- Stops a hinged service flap flush with the sheet-steel front it closes, and carries the magnet that holds it shut.
- Datum: the inner face of the front, 1.5 mm thick, and the top edge of its opening, at mid-width.
- The flap is 1.5 mm steel, pivots at its bottom and opens outward. Shut, its inner face lies in the datum plane and its top edge 2 mm below the opening's.
- Magnet: a disc 10 mm across and 3 mm thick, centred 11 mm below the opening's top edge, its front in the datum plane.
- Above the opening, 40 mm of the front is flat and free.
- A window pane on the flap's back ends 37 mm to the left of mid-width.
- Load: a hand pushes the shut flap against the magnet with 40 N.
- Dry, indoors. 150 a year.

The magnet's back lies 3 mm behind the flap, while the only thing to fix to is the front's inner face above the opening. A strip with a 3 mm joggle links the two. It is laser-cut and folded from 1.5 mm DC01, which welds readily to the steel front and can be painted with it.

The foot is 14 mm high and starts 10 mm above the opening. The tongue hangs to 18 mm below the opening's edge, so the whole magnet, which ends at 16 mm, lies on flat metal and can be glued there. The strip is 24 mm wide and stays 25 mm clear of the window pane.

A 40 N push acts 21 mm below the foot's lower end: 40 x 21 / (24 x 1.5² / 6) = 93 MPa, below the yield of this soft steel. The tongue gives about 0.1 mm, so the flap still looks flush.

The model, in FreeCAD:

```python
"""Flap stop. The origin lies at mid-width in the front's inner face, 4 mm below the opening's top edge; y points inward, z up."""

import math
import FreeCAD as App
import Part
from FreeCAD import Vector

SHEET = 1.5
RIGHT = Vector(1, 0, 0)


def folded(line, t, half):
    """Bent sheet: one face follows the line (y, z) and the sheet lies to its left. The inside radius is t."""
    ways = [(Vector(0, *b) - Vector(0, *a)).normalize() for a, b in zip(line, line[1:])]
    near, far, bends = [], [], []
    for corner, a, b in zip(line, ways[:1] + ways, ways + ways[-1:]):
        p = Vector(-half, *corner)
        q = p + Vector(0, -a.z - b.z, a.y + b.y) * (t / (1 + a.dot(b)))
        near.append(p)
        far.append(q)
        turn = a.cross(b).x
        if abs(turn) > 1e-9:
            inside, outside = (q, p) if turn > 0 else (p, q)
            bends += [(inside, t), (outside, 2 * t)]

    corners = near + far[::-1]
    profile = Part.Face(Part.makePolygon(corners + corners[:1]))
    sheet = profile.extrude(RIGHT * (2 * half))
    for r in (t, 2 * t):
        middles = [p + RIGHT * half for p, radius in bends if radius == r]
        edges = [e for e in sheet.Edges
                 if any(e.CenterOfMass.distanceToPoint(m) < 1e-5 for m in middles)]
        sheet = sheet.makeFillet(r, edges)
    return sheet


tab = folded([(0, 28), (0, 14), (3, 2), (3, -14)], SHEET, 12)

result = tab
Part.show(result)
```
